The coils of a small motor are wound round iron teeth, and this part keeps the wire off the front end of the iron. Datum: the iron's end face, z outward, on the axis.

- Twelve teeth, 4 wide, every 30°; bore radius 13.55; shoes end at 14.4; flat slot floors 24 from the axis.
- Slot film, 0.25 thick, lines the slots and stands 1.3 proud.
- Wire of 0.6 begins at radius 15.9, where it builds 1.25 high, and reaches 2.75 near the slot floor. It is wound under tension.
- Wedges then slide in along the axis beside each tooth, at radius 14.9 to 15.9.
- Earthed housing: bore 52 around, closing face at z = 6. Outside the slots, copper stays 1.5 from all metal.
- Winding at 115 °C; the housing is shrunk on at 180 °C.
- 20,000 a year.

The space in front of the iron sets the thickness over each tooth. Copper needs 1.5 from the iron below and 1.5 from the housing at z = 6, and the coil takes 2.75. That leaves between 1.5 and 1.75, so the saddles are 1.7 thick. Their top edges are rounded at 0.4 for the wire.

A ring 4.7 high backs the coils, which reach 4.45. Near the bore, cheeks 3.4 high hold the first turns, which reach 2.95. The cheeks are only as wide as the teeth, so the wedges can pass after winding. The saddles fit between the proud edges of the slot film, which locate the part without pegs.

Glass-filled PBT withstands the winding's heat and the brief closeness of the hot housing. One moulding serves all twelve teeth. Its ring and cheeks have 1° of draft; the saddles' sides are straight, to fit the film, and at 1.3 high they still leave the mould. The outside is 51.4, with a 0.5 flat at the gate so that its stub cannot touch the housing.

The model, in CadQuery:

```python
"""End insulator. For the front; its cheeks are no wider than the teeth, so that the wedges pass."""

import math

import cadquery as cq

TEETH = 12
TOOTH_W = 4
SLOT_FROM, SLOT_TO = 14.4, 24  # along a tooth, from its shoe to the yoke
CREEPAGE = 1.5  # the least way from the winding to earthed metal, for a flash test of 1500 V
LINER_PROUD = 1.3
COIL_FROM = SLOT_FROM + CREEPAGE
CAP_T, CAP_R = 1.7, 0.4  # the insulator's saddle over each tooth
CHEEK_FROM = 13.7
CHEEK_H = 3.4
INSULATOR_D, INSULATOR_H, GATE_FLAT = 51.4, 4.7, 0.5  # the flat keeps the gate's stub off the frame
TERMINAL_X = (CHEEK_FROM + COIL_FROM) / 2
DRAFT = 1  # degrees

cheek_w = TOOTH_W

saddle = (
    cq.Workplane("XY", origin=(CHEEK_FROM, 0, 0))
    .box(SLOT_TO - CHEEK_FROM + 0.5, TOOTH_W, CAP_T, centered=(False, True, False))
    .edges("|X and >Z")
    .fillet(CAP_R)
)
cheek = (
    cq.Workplane("XY", origin=(TERMINAL_X, 0, LINER_PROUD))
    .rect(COIL_FROM - CHEEK_FROM, cheek_w)
    .extrude(CHEEK_H - LINER_PROUD, taper=DRAFT)
)
tooth = saddle.union(cheek)

lean = INSULATOR_H * math.tan(math.radians(DRAFT))  # how far a drafted wall leans over the full height
flat_x = INSULATOR_D / 2 - GATE_FLAT
gate_flat = (
    cq.Workplane("XZ")
    .polyline(
        [
            (flat_x + lean, -INSULATOR_H),
            (INSULATOR_D, -INSULATOR_H),
            (INSULATOR_D, 2 * INSULATOR_H),
            (flat_x - 2 * lean, 2 * INSULATOR_H),
        ]
    )
    .close()
    .extrude(INSULATOR_D, both=True)
)
# drawn at the top, where the bore is widest, and extruded downward
bore = (
    cq.Workplane("YX", origin=(0, 0, INSULATOR_H))
    .polygon(TEETH, 2 * (SLOT_TO + lean) / math.cos(math.pi / TEETH))
    .extrude(INSULATOR_H, taper=DRAFT)
    .rotate((0, 0, 0), (0, 0, 1), 180 / TEETH)
)

part = (
    cq.Workplane("XY")
    .circle(INSULATOR_D / 2)
    .extrude(INSULATOR_H, taper=DRAFT)
    .cut(gate_flat)
    .cut(bore)
)
for i in range(TEETH):
    part = part.union(tooth.rotate((0, 0, 0), (0, 0, 1), i * 360 / TEETH))

result = part
```
